Inside a drone's left tail panel, round an opening in its underside, something must carry the hatch that bears the servo. Datum: the middle of the opening, x outward, y aft along the panel, height up from the outside of the lower skin.

- The skin is 0.9 mm thick and slightly curved. The opening is 72 mm along x and 58 mm along y, corners 5.
- The hatch is 2 mm thick and lies flush. The servo and its posts stand on it and pass up through the opening. They take up x -23 to 21 and y -28 to 28.
- Four wood screws, 2 x 8 mm, come up through the hatch at x ±31.5, y ±21.
- A spruce spar's front face is at y 35.
- The inside of the panel is at least 12 mm high here.
- A stalled servo pulls with 42 N along y, 9 mm below the skin.
- The yearly need is 30.

The servo's posts fill the opening almost from front to back, with little over 1 mm to spare. Ledges can therefore stand only at its two ends, where 9 mm each still leaves a 54 mm way through.

Round them runs a frame bonded to the skin, 9 mm wide at the ends and in front. At the rear it is cut off 0.05 mm short of the spar and bonded to that as well, which gives the pull a direct way out.

The frame is about 3 mm thick. The ledges start 2 mm up, so the hatch comes flush, and are 2 mm thick. That is too thin for wood screws, so a 7 mm pad rises to 9 mm over each one, with a 1.6 mm blind pilot hole. The pull tips the hatch by 42 N x 9 mm, which is 4.5 N on each of two screws.

Following the curved skin with pads and steps would need a costly mould. PA12 powder printing does it directly.

The model, in build123d:

```python
"""Left ruddervator servo rim.

Drawn in the tail panel's coordinates: x outward from the aircraft's middle, y aft, z up from the chord.
The brief's datum, the middle of the opening on the skin's outside, is at about x 219.5, y 1111.7, z -10;
the opening's x axis points 3.3 degrees forward of the panel's.
"""

import math
from collections import namedtuple
from build123d import *

X, Y, Z = Vector(1, 0, 0), Vector(0, 1, 0), Vector(0, 0, 1)
SIDES = {1: "Left", -1: "Right"}
BOND = 0.05  # glue line
Panel = namedtuple("Panel", "stations camber thickness spar flap upper lower edge skin")
TAIL = Panel(((126, 976, 1165), (555, 1070, 1140)),
             camber=0, thickness=0.1, spar=13, flap=53, upper=7.3, lower=7.3, edge=1.1, skin=0.9)
TAIL_ROOT, TAIL_TIP = TAIL.stations[0][0], TAIL.stations[-1][0]
TAIL_SWEEP = math.degrees(math.atan2(TAIL.stations[0][2] - TAIL.stations[1][2], TAIL_TIP - TAIL_ROOT))
TAIL_NOTCH = 170
RIB_T = 3
TAIL_SPAR_ENDS = (0.85, (TAIL_TIP - RIB_T - TAIL_NOTCH) / math.cos(math.radians(TAIL_SWEEP)))
TAIL_HINGES = [TAIL_NOTCH + sum(TAIL_SPAR_ENDS) / 2 + k * 170 for k in (-1, 0, 1)]
Hinge = namedtuple("Hinge", "width leaf t knuckle screws")
TAIL_HINGE = Hinge(18, 11, 1.2, 1.5, ((-5, 8), (5, 8)))
HINGE_PILOT = 1.4
PILOT_DEPTH = 7.5
SERVO_L = 40.4
SERVO_AXIS = 10.1
SERVO_MID = SERVO_AXIS - SERVO_L / 2
SHORT_ARM = 24
LINK = 58
TAIL_SERVO_X = 223
TAIL_SERVO_Z = 4.5
BAY = (72, 58)
BAY_X = -4
BAY_LEDGE = 9
BAY_SCREW_Y = 21
COVER_T = 2
TAIL_TRAVEL = 25


def point(place, *p):
    return (place * Pos(Vector(*p))).position


def frame(origin, z_dir, x_dir=None):
    return Location(Plane(origin, x_dir=x_dir, z_dir=z_dir))


def lines(*points):
    return [Edge.make_line(a, b) for a, b in zip(points, points[1:])]


def across(y):
    """The upright plane at y; its normal points forward."""
    return Plane.XZ.offset(-y)


def column(sketch, bottom=5):
    return Solid.extrude(sketch.face().moved(Pos(0, 0, bottom)), Z * 100)


def wedge(panel, side, behind, inset=0.0):
    """Height of the upper (1) or lower (-1) face so far behind the hinge line."""
    start = panel.upper if side > 0 else panel.lower
    slope = (start - panel.edge) / (panel.spar + panel.flap)
    return side * (start - slope * (behind + panel.spar) - inset * math.hypot(1, slope))


def nose_height(panel, station, side, along):
    """A NACA four-digit section, stretched in height to meet the wedge."""
    _, lead, hinge = station

    def naca(length):
        u = length / (hinge + panel.flap - lead)
        half = 5 * panel.thickness * (0.2969 * u ** 0.5 - 0.126 * u - 0.3516 * u ** 2 + 0.2843 * u ** 3 - 0.1015 * u ** 4)
        return half + side * panel.camber * (1 - ((u - 0.4) / (0.4 if u < 0.4 else 0.6)) ** 2)
    return naca(along) / naca(hinge - panel.spar - lead) * wedge(panel, side, -panel.spar)


def nose_points(panel, station, side, inset):
    _, lead, hinge = station
    length = hinge - panel.spar - lead
    points = [Vector(lead + inset, 0)]
    for k in range(1, 10):
        here, ahead = (Vector(lead + v, nose_height(panel, station, side, v)) for v in (length * (f / 10) ** 2 for f in (k, k - 0.01)))
        points.append(here + (here - ahead).normalized().cross(Z) * side * inset)
    return points + [Vector(lead + length, wedge(panel, side, -panel.spar, inset))]


def between(panel, x):
    """The stations on either side of x, and how far x lies from the first to the second."""
    k = sum(x > station[0] for station in panel.stations[1:-1])
    a, b = panel.stations[k:k + 2]
    return a, b, (x - a[0]) / (b[0] - a[0])


def hinge_line(panel, x):
    a, b, t = between(panel, x)
    return a[2] + (b[2] - a[2]) * t


def contour(panel, x, side, inset, end):
    """One face of the section at x, from the leading edge to end behind the hinge line."""
    a, b, t = between(panel, x)
    points = [p + (q - p) * t for p, q in zip(nose_points(panel, a, side, inset), nose_points(panel, b, side, inset))]
    edges = [Edge.make_spline(points, parameters=list(range(len(points))))]
    if end > -panel.spar:
        edges += lines(points[-1], (hinge_line(panel, x) + end, wedge(panel, side, end, inset)))
    return edges


def along_panel(panel, outline, inner, outer):
    places = [inner, *(s[0] for s in panel.stations[1:-1] if inner < s[0] < outer), outer]
    return Solid.make_loft([Plane.YZ.offset(x) * outline(x) for x in places], ruled=True)


def face_seat(panel, x, y, face, side=1):
    """The place on the upper (1) or lower (-1) face of a panel's nose at x, y, square to the skin."""
    nose = contour(panel, x, face, 0, 0)[0]
    at = nose.find_intersection_points(Axis((y, 0, 0), Y))[0]
    along = nose.tangent_at(at)
    return frame((side * x, y, at.Y), Vector(0, -along.Y, along.X) * face, X)


Surface = namedtuple("Surface", "panel start sweep hinge hinges servo_x servo_z arm travel")
RUDDERVATOR = Surface(TAIL, TAIL_NOTCH, TAIL_SWEEP, TAIL_HINGE, TAIL_HINGES, TAIL_SERVO_X, TAIL_SERVO_Z, SHORT_ARM, TAIL_TRAVEL)


def top_slope(panel):
    return math.degrees(math.atan(wedge(panel, 1, 0) - wedge(panel, 1, 1)))


def axis_height(surface):
    return wedge(surface.panel, 1, 0) + surface.hinge.knuckle / math.cos(math.radians(top_slope(surface.panel))) + BOND


def hinge_frame(surface, side=1):
    """In its panel: on the hinge line at the surface's inner end, level with the chord."""
    return Pos(side * surface.start, hinge_line(surface.panel, surface.start), 0) * Rot(0, 0, -side * surface.sweep)


def servo_hub(surface, side=1):
    """In the hinge frame: the servo's axis at its ears, one link's length from the hinge."""
    ahead = math.sqrt(LINK ** 2 - (axis_height(surface) - surface.servo_z) ** 2)
    return Vector(side * (surface.servo_x - surface.start + ahead * math.sin(math.radians(surface.sweep))), -ahead, surface.servo_z)


def bay_place(surface):
    """In its panel: the middle of the servo's hatch."""
    hub = servo_hub(surface)
    return hinge_frame(surface) * Pos(hub.X + BAY_X, hub.Y - SERVO_MID, 0)


def bay_screws(surface, side=1):
    corners = [point(bay_place(surface), x * (BAY[0] - BAY_LEDGE) / 2, y * BAY_SCREW_Y, 0) for x in SIDES for y in SIDES]
    return [face_seat(surface.panel, p.X, p.Y, -1, side) for p in corners]


def above_underside(surface, lift):
    """About the servo: all that lies more than lift above the panel's lower face."""
    def outline(x):
        edges = contour(surface.panel, x, -1, 0, 0)
        nose, tail = edges[0] @ 0, edges[-1] @ 1
        return Wire(edges + lines(tail, (tail.X, 40), (nose.X, 40), nose))
    return along_panel(surface.panel, outline, surface.servo_x - 60, surface.servo_x + 60).moved(Pos(0, 0, lift))


def screw_pads(holes, width, depth):
    """Pads that the hatch's screws bite into; they start at depth, measured inward from the skin's outside"""
    with BuildPart() as pads:
        for hole in holes:
            with BuildSketch(Plane(hole).offset(-depth)):
                Circle(width / 2)
            extrude(amount=depth - PILOT_DEPTH - 1.5)
    return pads.part


def bay_outline(surface, grow=0.0, ledge=0.0):
    with BuildSketch() as outline:
        with Locations(bay_place(surface)):
            RectangleRounded(BAY[0] + 2 * (grow - ledge), BAY[1] + 2 * grow, 5 + grow - ledge / 3)
    return outline.sketch


surface = RUDDERVATOR
side = 1

with BuildPart() as rim:
    add(above_underside(surface, surface.panel.skin + BOND) & column(bay_outline(surface, BAY_LEDGE), -50))
    add(above_underside(surface, 2 * COVER_T), mode=Mode.SUBTRACT)
    add(column(bay_outline(surface), -50) - above_underside(surface, COVER_T), mode=Mode.SUBTRACT)
    add(column(bay_outline(surface, ledge=BAY_LEDGE), -50), mode=Mode.SUBTRACT)
    split(bisect_by=Plane(hinge_frame(surface) * across(-surface.panel.spar - BOND).location))
    add(screw_pads(bay_screws(surface), 7, COVER_T + 1))
    with Locations(*bay_screws(surface)):
        Cylinder(HINGE_PILOT / 2 + 0.1, 2 * PILOT_DEPTH + 2, mode=Mode.SUBTRACT)
    if side < 0:
        mirror(about=Plane.YZ, mode=Mode.REPLACE)

result = rim.part
```
